- Carries a driven wheel of a robot on its shaft.
- Datum: the wheel disc's outer face; plus is outward.
- Disc: 750 mm in diameter, 6 mm thick, with an 82.4 mm centre hole and five 13 mm holes on a 140 mm circle.
- Shaft: 49.98 mm, ending at +18.5 mm, with a 14 × 9 × 56 mm round-ended key from −42 to +14 mm. The key stands 3.5 mm out of the shaft.
- A bearing ring, 62.5 mm outside, stops the hub at −47.4 mm.
- A 60 mm washer and an M12 bolt, 14.5 mm high together, hold the hub from outside. A 93 mm cap with four M5 screws on an 83 mm circle covers them.
- Torque 650 N·m peak, with both driven wheels sharing; side force about 500 N at the rim, reversing at each turn.
- Wet sludge; 40 a year.

The side force bends the flange's root to and fro at every turn of the wheel, and a weld there would be the first thing to crack. So barrel and flange are turned in one piece from a stainless 316 billet, with a 5 mm radius where the 8 mm flange meets the boss.

The flange is 170 mm in diameter, for the 140 mm bolt circle. Behind it an 82 mm step centres the disc; further in, the barrel drops to 72 mm.

The bore runs from the bearing ring to +19 mm, just past the shaft's end, so the washer clamps the hub. It covers the whole key. On the key's straight 42 mm the peak pressure is 650 N·m / 25 mm / (42 × 3.5) = 177 MPa, below 316's yield of about 220 MPa.

The 94 mm boss stands 35 mm out. Its 72 mm recess, 16 mm deep, takes washer and bolt, and its rim holds the cap's threads.

The part in CadQuery (millimetres):

```python
"""Keyed hub."""

import math
import cadquery as cq

TUBE = 40
BEAM_Y = 560  # half of a cross beam
RAIL_Y = BEAM_Y - TUBE / 2
TRACK_Y = 620  # outer face of a disc
DISC_T = 6
WINDOWS = 5
HUB_FLANGE_D, HUB_FLANGE_T, HUB_ROOT_R, HUB_PCD = 170, 8, 5, 140
BARREL_D, KEYED_BARREL_D, BOSS_D, BOSS_H = 82, 72, 94, 35
HUB_CAP_PCD = 83
HUB_BEARING = (50, 72, 12)  # bore, outside, width of the bearing in the robot's free wheels; this hub has none, and its recess only shares the outside diameter
BEARING_PRESS = 0.02  # that bearing's press fit; of no weight for this recess
KEYED_PLAY = 0.05
SHAFT_D = 50
SHAFT_END = 638.5
KEY_W = 14
KEY_TOP = 28.8
INSERT_LONG = 32.6
CLEAR = {3: 3.2, 4: 4.5, 5: 5.5, 6: 6.6, 8: 9, 10: 11, 12: 13, 16: 17.5}
BEARING_OUT = RAIL_Y + INSERT_LONG


def polar(radius, degrees):
    return radius * math.cos(math.radians(degrees)), radius * math.sin(math.radians(degrees))


def circle_of(diameter, count, start=0):
    return [polar(diameter / 2, start + 360 * k / count) for k in range(count)]


def half_section(*corners):
    """Half of a round piece, to revolve about z. A corner is (diameter, z) or (diameter, z, chamfer)."""
    points, outline = [cq.Vector(c[0] / 2, c[1]) for c in corners], []
    for k, corner in enumerate(corners):
        near = points[k - 1], points[(k + 1) % len(points)]
        outline += [points[k] + (p - points[k]).normalized() * corner[2] for p in near] if len(corner) > 2 else [points[k]]
    return cq.Workplane("XZ").polyline([(p.x, p.y) for p in outline]).close()


HUB_PLACES = circle_of(HUB_PCD, WINDOWS)
CAP_PLACES = circle_of(HUB_CAP_PCD, 4, 45)
CAP_THREAD = 10
HUB_FLOOR, HUB_SEAT = SHAFT_END - TRACK_Y + 0.5, HUB_BEARING[1] - BEARING_PRESS


def hub(*inboard):
    """One piece with its flange. z = 0 is the disc's outer face; the corners given run from the floor of the cap's room round the inner end."""
    reach = BOSS_D / 2 + 1
    root = cq.selectors.BoxSelector(
        (-reach, -reach, HUB_FLANGE_T - 0.1), (reach, reach, HUB_FLANGE_T + 0.1), boundingbox=True
    )
    bolt_holes = cq.Workplane("XY", origin=(0, 0, -1)).pushPoints(HUB_PLACES).circle(CLEAR[12] / 2).extrude(HUB_FLANGE_T + 2)
    cap_holes = cq.Workplane("XY", origin=(0, 0, BOSS_H)).pushPoints(CAP_PLACES).circle(5 / 2).extrude(-(CAP_THREAD + 3))
    return (
        half_section(*inboard, (BARREL_D, 0), (HUB_FLANGE_D, 0, 0.5), (HUB_FLANGE_D, HUB_FLANGE_T, 0.5), (BOSS_D, HUB_FLANGE_T),
                     (BOSS_D, BOSS_H, 0.5), (HUB_SEAT, BOSS_H, 0.5))
        .revolve(360, (0, 0, 0), (0, 1, 0))
        .edges(root)
        .fillet(HUB_ROOT_R)
        .cut(bolt_holes)
        .cut(cap_holes)
    )


bore, inner, pilot = SHAFT_D + KEYED_PLAY, BEARING_OUT - TRACK_Y, -DISC_T - 2
keyway = cq.Workplane("XY").box(KEY_TOP, KEY_W, 200).translate((KEY_TOP / 2, 0, 0))

result = hub(
    (HUB_SEAT, HUB_FLOOR), (bore, HUB_FLOOR, 0.5), (bore, inner, 1), (KEYED_BARREL_D, inner, 1), (KEYED_BARREL_D, pilot), (BARREL_D, pilot, 1)
).cut(keyway)
```
